Two of these uprights, 50 mm apart, hold a depth camera above a small robot car. Taking the deck's top as datum, 160 mm above the floor, each stands over a 4.5 mm hole in the 1.9 mm deck and passes through a foot plate 7.94 mm thick. A camera head sits on top with a 3 mm floor and another 4.5 mm hole over each upright; the bores in foot and head are cut to suit. The lenses end up 33 mm above the uprights' tops and must be at least 500 mm above the floor. Head and camera weigh 0.4 kg, and braking at 3 m/s² may move them by 0.5 mm at most. Indoor use, handled by students; 1,000 a year.

Sway decides the section. Each rod takes half the top mass: 0.2 kg × 3 m/s² = 0.6 N. A 7.94 mm stainless rod standing 367 mm clear of the foot has a stiffness of 3 × 193,000 × 195 / 367³ = 2.3 N/mm, so on a rigid deck it moves 0.26 mm, and somewhat under 0.4 mm with its own weight and the camera's height added. The same rod in aluminium would move more than 0.7 mm, and a 6 mm stainless one about 0.8 mm.

The deck is not rigid, though, and on the bare sheet the camera would miss its 0.5 mm. Braking puts 0.65 N m on the deck at the foot. Taken as an aluminium strip 150 mm wide between posts 160 mm apart, it tilts 650 × 160 / (3 × 70,000 × 86) = 0.006 rad, which moves the lenses, 408 mm up, by about 2.3 mm. The posts and boards stiffen it, but not the 23-fold that it would take, and a thicker rod does not mend that. The posts in turn stand on a lower deck of the same sheet, held at axles 170 mm apart, which lets them tilt by about another 0.001 rad. In all the foot may tilt by 0.0002 rad at most under this load, so I ask the decks' designer for a welded steel frame and two steel ribs, about 0.4 kg together, and the mast is not to be built without them.

The frame has a 12 mm square bar across the car, under deck and foot, and from each end of it a 20 × 3 mm bar on edge that ties the rear post to the front one. The side bars run along the posts' outer sides, because in line with the posts they would meet the servo board under the deck, and the square bar has a notch 5 mm deep and 7 mm long to pass each rear post. Over the 48 mm from a rod to the side bar, the square bar twists by 325 × 41 / (79,000 × 2,924) + 325 × 7 / (79,000 × 870) = 0.00009 rad, the second term being the notch; the side bars bend by 650 × 160 / (3 × 200,000 × 4,000) = 0.00004 rad. The ribs, 12 × 3 mm on edge, run along the lower deck from the rear posts' feet by way of the front posts' to the front motor brackets, because that deck bends most between the axles. They are 200,000 × 864 / (70,000 × 86) = 29 times as stiff as the sheet, and leave about 0.00004 rad of its tilt. That makes 0.00017 rad, or 0.07 mm at the lenses on top of the rod's 0.4 mm, and leaves the joints 0.00003 rad. Each rod's lower screw passes through square bar and deck: an M4 × 20 has 6 mm of thread in the rod. The foot's own screws grow by 12 mm too.

The lens height needs at least 307 mm of rod; 375 mm puts the lenses at 568 mm.

I saw it from 5/16 inch bar and tap both ends M4, 10 mm deep, so that a screw through deck or head pulls the rod's end square against its seat. A 0.4 mm chamfer leads each end into its bore. Stainless needs only polishing to stand handling.

CAD program (build123d, mm):

```python
"""Mast rod."""

from build123d import *

PITCH = {2.5: 0.45, 3: 0.5, 4: 0.7}
LEAD_IN = 0.4
ROD_D = 7.94
ROD_L = 375
ROD_THREAD = 10
BOTTOM = (Align.CENTER, Align.CENTER, Align.MIN)
CUT = Mode.SUBTRACT


def tapped(d, depth):
    """The room of a blind tapped hole that goes down from the origin: thread, tap drill and its point."""
    core, drilled = d - PITCH[d], depth + 3 * PITCH[d]
    with BuildPart() as room:
        with BuildSketch(Plane.XZ):
            Polygon((0, 0), (0, -drilled - 0.3 * core), (core / 2, -drilled), (core / 2, -depth), (d / 2, -depth), (d / 2, 0), align=None)
        revolve(axis=Axis.Z)
    return room.part


d = ROD_D
length = ROD_L
thread = 4
depth = ROD_THREAD

hole = tapped(thread, depth)
with BuildPart() as rod:
    Cylinder(d / 2, length, align=BOTTOM)
    chamfer(edges().filter_by(GeomType.CIRCLE), LEAD_IN)
    with Locations(Pos(0, 0, length), Rot(180, 0, 0)):
        add(hole, mode=CUT)

result = rod.part
```
